The encoder room at the back of a servo motor needs a lid that a dealer can take off. All sizes are from the motor's axis and the rear shield's end face.

The end face is 98.9 mm square. Outside x = 40.5 and y = 22.5 in each corner it is cut away, because screws are reached there with the lid on. On the diagonals it ends 49.6 from the axis. Past y = 38.5 it ends at x = 31.7, widening to 33.3 at the edge, so that the motor's mounting bolts can pass. The room's opening has four straight sides, 45.3 from the axis and at least 30 long. M3 threads, 8 deep, are at (±28.7, ±45.4).

A foam sheet, 1.5 mm thick, seals the joint and should be squeezed to 1 mm. An encoder plug inside ends 1.5 mm below the face at (13, -13).

The lid must be earthed through the shield and withstand splashes and knocks. We make 5,000 motors a year, one lid each.

I cast the lid in A380, 3.5 mm thick, with 3° of draft. It comes from the die to size, with countersinks and seal pocket, and needs no machining. The four screw holes have the 3° too, from 3.4 mm wide at the shield to 3.6 mm at the countersink. Straight holes would drag on the die's pins for 1.8 mm below their countersinks.

The pocket is 1 mm deep. The metal rim outside it, about 1 mm wide, and four pads at the screws meet the shield. They set the foam's squeeze however hard the screws are turned, and earth the lid, so paint is masked off there.

Four lips, 20 long, reach 2 mm into the room. With about 0.4 mm of play to its sides they place the lid before the screws go in. They stand near the edge, well clear of the plug.

The outline follows the shield's end, with its corners cut away for the screws behind. Countersunk M3 screws leave the back flat.

The model, in CadQuery:

```python
"""Rear cover. Its rim and its four screw pads bear on the shield, and four lips place it in the encoder's room.

Z = 0 is the motor's mounting face: the shield's end face lies at Z = 221.5 and the lid's back at Z = 225.
"""

from math import radians, tan
import cadquery as cq

FRAME = 100
HALF = FRAME / 2
REAR_SEAM = 179
LENGTH = 225
RELIEF_EDGE, RELIEF_WALL, RELIEF_FOOT = 34, 32.3, 38.7  # the corner relief clears the mounting bolts
LOBE_R, RELIEF_R = 3, 5
GROOVE_X, GROOVE_Y, GROOVE_R = 41, 23, 4  # ways to the rear screws
STOCK = 0.6  # on machined faces
SHIELD_DRAFT = 0.75
POCKET_DRAFT = 3
DISH_DRAFT = 6
BREAK = 0.5
COVER_T, COVER_LIP, LIP_PLAY = 3.5, 2, 0.3
GASKET_GAP = 1
SHIELD_END = LENGTH - COVER_T
COVER_SCREW = (28.7, 45.4)
M3_CLEAR = 3.4
M3_SINK = 6.72
ROOM = [(45.3, 19, 3), (37.2, 19, 3), (37.2, 28.8, 3), (28, 38, 2), (27.4, 42.4, 3), (23.4, 42.4, 0.8), (23.4, 45.3, 2)]  # a quarter of the encoder's room


def four(x, y):
    return [(x, y), (-x, y), (-x, -y), (x, -y)]


def all_quarters(corners):
    """An outline, anticlockwise, from its corners (x, y, radius) in the first quarter."""
    return [(x * u, y * v, r) for u, v in four(1, 1) for x, y, r in corners[::u * v]]


def inset(corners, depth):
    """The same outline, lying further in."""
    moved = []
    for before, (x, y, r), after in zip(corners[-1:] + corners, corners, corners[1:] + corners):
        a = cq.Vector(x - before[0], y - before[1], 0).normalized()
        b = cq.Vector(after[0] - x, after[1] - y, 0).normalized()
        shift = cq.Vector(0, 0, depth).cross(a + b) * (1 / (1 + a.dot(b)))
        moved.append((x + shift.x, y + shift.y, r - depth if a.cross(b).z > 0 else r + depth))
    return moved


COVER_SCREWS = four(*COVER_SCREW)
RELIEF = [(HALF, RELIEF_EDGE, LOBE_R), (RELIEF_FOOT, RELIEF_WALL, RELIEF_R), (RELIEF_WALL, RELIEF_FOOT, RELIEF_R), (RELIEF_EDGE, HALF, LOBE_R)]


def rounded_polygon(corners):
    """A sketch from corners (x, y, radius)."""
    points = [c[:2] for c in corners]
    sketch = cq.Sketch().polygon(points + points[:1])
    for x, y, radius in corners:
        sketch = sketch.reset().vertices(cq.NearestToPointSelector((x, y, 0))).fillet(radius)
    return sketch.reset()


def lean(height, draft):
    return height * tan(radians(draft))


def drafted(outline, start, end, angle):
    """A prism along Z that has the outline at start and narrows toward end."""
    return cq.Workplane("XY", origin=(0, 0, start)).placeSketch(outline).extrude(end - start, taper=angle)


SHIELD_PARTING = REAR_SEAM - STOCK
GROOVED = [(HALF, GROOVE_Y, 1.2), (GROOVE_X, GROOVE_Y, GROOVE_R), (GROOVE_X, RELIEF_WALL + 0.4, 1.2), (RELIEF_FOOT, RELIEF_WALL, 1.5), *RELIEF[2:]]
END_OUTLINE = inset(all_quarters(GROOVED), lean(SHIELD_END - SHIELD_PARTING, SHIELD_DRAFT))
LIP_AT, LIP_L, LIP_W = ROOM[0][0] - LIP_PLAY, 20, 2.5
COVER_POCKET = all_quarters([(48.4, 21.4, 1), (39.4, 21.4, 5.5), (39.4, 29.4, 2), (30.5, 38.3, 4), (30.9, 42.8, 1), (26.1, 42.8, 2.6), (26.1, 48.4, 1)])  # inboard of the screws

floor = SHIELD_END + GASKET_GAP
lips = (
    cq.Workplane("XY", origin=(0, 0, floor))
    .polarArray(LIP_AT - LIP_W / 2, 0, 360, 4)
    .slot2D(LIP_L, LIP_W, 90)
    .extrude(-GASKET_GAP - COVER_LIP, taper=DISH_DRAFT)
)
cover = (
    drafted(rounded_polygon(END_OUTLINE), SHIELD_END, LENGTH, POCKET_DRAFT)
    .cut(drafted(rounded_polygon(COVER_POCKET), SHIELD_END, floor, POCKET_DRAFT))
    .union(lips)
)
cover = cover.edges().filter(lambda e: abs(e.Center().z - floor) < 0.01).fillet(BREAK)

for x, y in COVER_SCREWS:
    # widens toward the back, where the die's pin draws out
    hole = cq.Solid.makeCone(M3_CLEAR / 2, M3_CLEAR / 2 + lean(COVER_T, POCKET_DRAFT), COVER_T, cq.Vector(x, y, SHIELD_END))
    # the countersink, 90 degrees
    sink = cq.Solid.makeCone(0, M3_SINK / 2, M3_SINK / 2, cq.Vector(x, y, LENGTH - M3_SINK / 2))
    cover = cover.cut(cq.Workplane(obj=hole)).cut(cq.Workplane(obj=sink))

result = cover
```
